This shaft joins a plastic lever to the magnet of a Hall angle sensor, and turns back and forth some 18 million times near a car's wheel. Heights run from the outer end of its bronze bush toward the lever. The bush has a 6 mm bore and reaches down to -10. An 8 mm lip seal works at 1.5 to 5.5, and the lever's hub is moulded on from 7 to 16. Below the bush come a 0.5 mm washer and a DIN 6799 clip of size 5, with 0.2 mm of end float. The magnet, 4 mm across and 2.5 mm thick, must be centred with its free face at -15.6. A hand can pull the lever's end, 55 mm out, with 50 N along the shaft. Salt water may pass the seal; 200,000 a year.

Steel that draws the magnet's field aside would spoil the reading, and salt rules out plain steel, so I take 316 stainless. It is cold headed with its collar and magnet cup, the grooves and knurl are rolled, and journal, shoulder and seal track are ground.

The journal is 5.96 mm, for 0.04 mm of play. The 8 mm collar is both seal track and thrust face on the bush; the clip's groove holds the other end. The cup is 4.1 mm wide and 2 mm deep, so the magnet stands 0.5 mm proud.

The lever grips 4.3 mm of knurl against turning and a 5 mm groove against pulling off. The hand's 50 × 55 = 2,750 N mm gives 132 MPa at the journal. Even if all of it passed the groove, it would be 224 MPa, which cold-worked 316 bears. Chamfers lead the shaft through seal and bush.

The model, in FreeCAD:

```python
"""Shaft. z runs along its axis toward the lever; the bush's outer end, where the brief's heights start, is at z = 25."""

import FreeCAD as App
import Part
from FreeCAD import Vector

BUSH_Z = 15
BUSH_L = 10
SEAL_BORE = 8
TIP_D, TIP_Z = 4, 40.7
SHAFT_D, JOURNAL_D, SHAFT_Z, TRACK_Z, TRACK_END = 6, 5.96, 9.9, BUSH_Z + BUSH_L, 33
ANCHOR_D, ANCHOR_Z, ANCHOR_L, KNURL_END = 5, 34, 1.2, 38.5  # the groove and knurl that the lever is moulded into
WASHER_T = 0.5
END_FLOAT = 0.2
CLIP_BORE = 5
CLIP_T = 0.7
CLIP_Z = BUSH_Z - WASHER_T - END_FLOAT - CLIP_T
MAGNET_D, MAGNET_T, MAGNET_Z = 4, 2.5, 9.4


def spin(corners):
    """Revolves a half section (r, z) about z."""
    points = [Vector(r, 0, z) for r, z in corners]
    face = Part.Face(Part.makePolygon(points + points[:1]))
    return face.revolve(Vector(0, 0, 0), Vector(0, 0, 1), 360)


def shaft_section():
    """Magnet cup, journal, the collar that is thrust face and seal track, knurl, and the tip that shows in the hub."""
    # The knurl is drawn plain, at its blank's diameter
    cup, journal, track, knurl, tip = MAGNET_D / 2 + 0.05, JOURNAL_D / 2, SEAL_BORE / 2, SHAFT_D / 2, TIP_D / 2
    floor = MAGNET_Z + MAGNET_T
    return [(0, floor), (cup, floor), (cup, SHAFT_Z), (journal - 0.2, SHAFT_Z), (journal, SHAFT_Z + 0.4), (journal, TRACK_Z),
            (track - 0.25, TRACK_Z), (track, TRACK_Z + 0.9), (track, TRACK_END - 0.3), (track - 0.3, TRACK_END), (knurl, TRACK_END),
            (knurl, KNURL_END), (tip, KNURL_END + 1.5), (tip, TIP_Z), (0, TIP_Z)]


SHAFT_GROOVES = [(CLIP_BORE, CLIP_Z, CLIP_Z + CLIP_T + 0.05), (ANCHOR_D, ANCHOR_Z, ANCHOR_Z + ANCHOR_L)]

shaft = spin(shaft_section())
for d, start, end in SHAFT_GROOVES:
    shaft = shaft.cut(spin([(d / 2, start), (SHAFT_D, start), (SHAFT_D, end), (d / 2, end)]))

result = shaft
Part.show(result)
```
